- Top rim of an oil separator tank, welded to the shell. It takes a removable lid and holds the separator element. 600 a year.
- Below: shell Ø420 outside and Ø412 inside. A sheet skirt of Ø294 also hangs from the underside, inside the tank.
- Above: a flat steel lid, Ø410, held by eight M16 bolts on a Ø370 circle, the first at 22.5° from the right. The bolts reach 17 below the lid.
- The element is Ø240 with a flange of Ø290 × 5. It lifts out upward. The lid's flat underside holds its flange down.
- Two leaks must be prevented: tank air to the outside, and wet air past the element's flange.
- Pressure 11 bar at the safety valve, 14.3 bar in the test; oil mist up to 110 °C.

The bolt circle decides the thickness. At Ø370 it lies inside the shell, so a through hole would open into the tank. The M16 holes are therefore blind: 24 of thread, 4 for the tap's lead and 8 of solid floor make 36.

An O-ring groove on the top face, 310 to 323, seals the lid inside the bolts. The lid is pushed up with 1.1 × π/4 × 323² = 90 kN, or 11 kN a bolt.

The element's flange lies in a recess exactly as deep as the flange is thick, so the lid still closes metal to metal on the ring. A second groove in the recess's floor stops wet air and presses the flange up against the lid. The Ø244 bore leaves 2 round the element.

The blank is flame cut from P355 plate, which welds well to the shell, then turned and tapped. Its Ø430 leaves a 5 mm ledge outside the shell for the weld.

The model, in build123d:

```python
"""Tank ring."""

from math import cos, radians, sin, tan
from build123d import *

ORIGIN, X, Y, Z = Vector(0, 0, 0), Vector(1, 0, 0), Vector(0, 1, 0), Vector(0, 0, 1)
CUT = Mode.SUBTRACT
PITCH = {3: 0.5, 4: 0.7, 5: 0.8, 6: 1, 8: 1.25, 10: 1.5, 12: 1.75, 16: 2}
RING_D = 430
RING_T = 36
LID_BOLT_R = 185
ELEMENT_D = 240
ELEMENT_FLANGE = 290
ELEMENT_FLANGE_T = 5
RING_BORE = ELEMENT_D + 4
RING_RECESS = ELEMENT_FLANGE + 1
LID_GROOVE = (310, 323, 3.9)
LID_THREAD_L = 24
ELEMENT_GROOVE = (260, 273, 3.9)  # this O-ring keeps wet air from passing the element, and presses its flange on the lid, which earths it


def plane(at=ORIGIN, along=Z, across=None):
    along = Vector(along)
    return Plane(at, x_dir=across or (Y if abs(along.X) > 0.99 else X - along * along.X), z_dir=along)


def polar(r, angle, centre=(0, 0)):
    return (centre[0] + r * cos(radians(angle)), centre[1] + r * sin(radians(angle)))


def circle_of(r, count, start=0):
    return [polar(r, start + 360 * k / count) for k in range(count)]


def route(points, radii, close=False):
    """Straight runs through the points, with an arc of the given radius at each corner; a negative one is a chamfer."""
    points, ends, edges = [Vector(p) for p in points], [], []
    for k, (p, r) in enumerate(zip(points, radii)):
        if r:
            a, b = (points[k - 1] - p).normalized(), (points[(k + 1) % len(points)] - p).normalized()
            half = radians(a.get_angle(b)) / 2
            arc = (p + a * (r / tan(half)), p + (a + b).normalized() * (r / sin(half) - r), p + b * (r / tan(half)))
            ends.append(arc if r > 0 else (p - a * r, p - b * r))
        else:
            ends.append((p,))
    for here, onward in zip(ends, ends[1:] + ends[:1] * close):
        if len(here) > 1:
            edges.append(Edge.make_three_point_arc(*here) if len(here) == 3 else Edge.make_line(*here))
        if (onward[0] - here[-1]).length > 1e-6:
            edges.append(Edge.make_line(here[-1], onward[0]))
    return Wire(edges)


def outline(points):
    """A sketch through (u, v) or (u, v, corner radius)."""
    face = Face(route([p[:2] for p in points], [p[2] if len(p) > 2 else 0 for p in points], close=True))
    return face if face.normal_at().Z > 0 else -face


def disc(d, at=(0, 0)):
    return Face(Wire.make_circle(d / 2, Plane((*at, 0))))


def prism(sketches, start, end, on=Plane.XY, mode=Mode.ADD, taper=0):
    """Extrudes a sketch, or several, from start to end along the plane's normal."""
    faces = [on.offset(start) * s for s in (sketches if isinstance(sketches, list) else [sketches])]
    extrude(Sketch(faces), abs(end - start), dir=on.z_dir * (1 if end > start else -1), taper=taper, mode=mode)


def holes(d, spots, start, end, on=Plane.XY):
    prism([disc(d, s) for s in spots], start, end, on, CUT)


def turned(profile, on=Plane.XY, mode=Mode.ADD):
    """Revolves (radius, height) or (radius, height, corner radius) about the plane's normal."""
    revolve(on.location * (Plane.XZ * outline(profile)), Axis(on.origin, on.z_dir), mode=mode)


def stepped(start, steps, on=Plane.XY, bore=0, mode=Mode.ADD, r=0):
    """A shaft, bush or stepped bore from start: each step is (diameter, where it ends); r rounds the shoulders."""
    profile = [(bore / 2, start)]
    for d, end in steps:
        profile += [(d / 2, profile[-1][1], r), (d / 2, end, r)]
    turned(profile + [(bore / 2, steps[-1][1])], on, mode)


def metric(d):
    return (d, PITCH[d])


def core(size):
    """The tap drill of a thread."""
    d, pitch = size
    return round(d - pitch + 0.01, 1) if d < 14 else round(4 * (d - pitch)) / 4


def blind_threads(d, spots, length, on=Plane.XY):
    """Tapped holes that go down from the plane, with room for the tap's lead."""
    holes(d, spots, -length, 0, on)
    holes(core(metric(d)), spots, -length - 2 * PITCH[d], 0, on)


CENTRE = [(0, 0)]
LID_BOLTS = circle_of(LID_BOLT_R, 8, 22.5)
RING_GROOVES = [(RING_T, *LID_GROOVE), (RING_T - ELEMENT_FLANGE_T, *ELEMENT_GROOVE)]

with BuildPart() as ring:
    stepped(0, [(RING_D, RING_T)], bore=RING_BORE)
    holes(RING_RECESS, CENTRE, RING_T - ELEMENT_FLANGE_T, RING_T)
    for face, inner, outer, depth in RING_GROOVES:
        stepped(face - depth, [(outer, face)], bore=inner, mode=CUT)
    blind_threads(16, LID_BOLTS, LID_THREAD_L, plane(Z * RING_T))

result = ring.part
```
